The station's robot will carry our 220 kg telescope by this part, so its shape above the base follows the gripper.

Take the centre of the mounting face as datum. The jaws close on a rail 34 mm wide and at least 100 mm long; they need 12 mm of height, up to 28 mm. Two guide fingers run along the top in grooves 5 mm wide and 3 mm deep, 7 mm each side of the centre. Sprung pins in the fingers drop into 3.5 mm holes at −32, 0 and +32 mm along each groove.

The part sits on a flat aluminium head, with 66 × 126 mm free. When the robot brakes at 0.05 m/s², the telescope pulls with 11 N from up to 1 m away. Vacuum and sunlight. A single piece a year.

The gripper settles the rail; what is left to me is how it stands on the head. I mill rail and base from one block of 6061, so the pull passes through no joint except the one to the head. Grey anodising protects the surfaces that the jaws rub.

The base is 58 × 118 mm and 16 mm thick, which leaves exactly the 12 mm of rail that the jaws need. The rail is 106 mm long. Each detent hole goes 3 mm below its groove's floor.

Six M4 screws stand in two rows, 23 mm from the centre. Their heads sit in recesses 7 mm deep, 3 mm below the base's top, so the jaws pass over them. The telescope's 11 N at 1 m makes 11 N·m. If it tips the base about one long edge, the three far screws, 52 mm away, take about 70 N each, which is slight for an M4.

The part in build123d (millimetres):

```python
"""Rail fixture."""

from typing import NamedTuple
from build123d import *

Z = Vector(0, 0, 1)
CUT = Mode.SUBTRACT


class Screws(NamedTuple):
    """A pattern of like screws. Each seat lies under a head, with its z axis pointing out of the work."""

    size: int
    length: int
    seats: list
    kind: str = "Screw"

    def on(self, *frames):
        return self._replace(seats=[frame * seat for frame in frames for seat in self.seats])

    def within(self, frame):
        return self.on(frame.inverse())


def grid(xs, ys, zs):
    return [(x, y, z) for x in xs for y in ys for z in zs]


def both(half):
    return (-half, half)


def facing(way, points):
    return [Location(Plane(point, z_dir=way)) for point in points]


def frame(origin, x_dir, z_dir):
    return Location(Plane(origin, x_dir, z_dir))


CLEARANCE = {3: 3.4, 4: 4.5, 5: 5.5, 6: 6.6, 8: 9, 10: 11}
HEAD = {3: 5.5, 4: 7, 5: 8.5, 6: 10, 8: 13, 10: 16}
H_SIZE, H_RAIL, H_DETENTS = (58, 118, 16), (34, 106, 28), (-32, 0, 32)
H_SCREWS = Screws(4, 16, facing(Z, grid(both(23), (-36, 0, 36), [9])))


def block(x, y, z, radius=0, mode=Mode.ADD, plane=Plane.XY):
    """A box between three pairs of limits, its upright edges rounded."""
    prism([(x[0], y[0]), (x[1], y[0]), (x[1], y[1]), (x[0], y[1])], z, radius, mode, plane)


def slab(size, radius=0):
    """A box of length, width and height that stands on the origin."""
    block(both(size[0] / 2), both(size[1] / 2), (0, size[2]), radius)


def outline(corners, radius=0, plane=Plane.XY):
    """A polygon with rounded corners; a corner (x, y, r) has a radius of its own."""
    with BuildSketch(plane) as sketch:
        with BuildLine():
            Polyline(*[corner[:2] for corner in corners], close=True)
        make_face()
        for x, y, *own in corners:
            if r := (own[0] if own else radius):
                fillet(sketch.vertices().sort_by_distance((x, y, 0))[0], r)
    return sketch.sketch


def prism(corners, z, radius=0, mode=Mode.ADD, plane=Plane.XY):
    extrude(outline(corners, radius, plane.offset(z[0])), z[1] - z[0], dir=plane.z_dir, mode=mode)


def holes(seats, d, depth):
    with Locations(*seats):
        Cylinder(d / 2, depth, align=(Align.CENTER, Align.CENTER, Align.MAX), mode=CUT)


def clearance(screws, sunk=0):
    """Clearance holes for the screws, counterbored over their seats by sunk."""
    holes(screws.seats, CLEARANCE[screws.size], screws.length)
    if sunk:
        holes([seat * Pos(0, 0, sunk) for seat in screws.seats], HEAD[screws.size] + 1, sunk)


with BuildPart() as fixture:
    slab(H_SIZE, 8)
    slab(H_RAIL, 5)
    for x in both(7):
        block((x - 2.5, x + 2.5), both(H_RAIL[1] / 2), (H_RAIL[2] - 3, H_RAIL[2]), mode=CUT)
        holes(facing(Z, grid([x], H_DETENTS, [H_RAIL[2]])), 3.5, 6)
    clearance(H_SCREWS, sunk=H_SIZE[2])

result = fixture.part
```
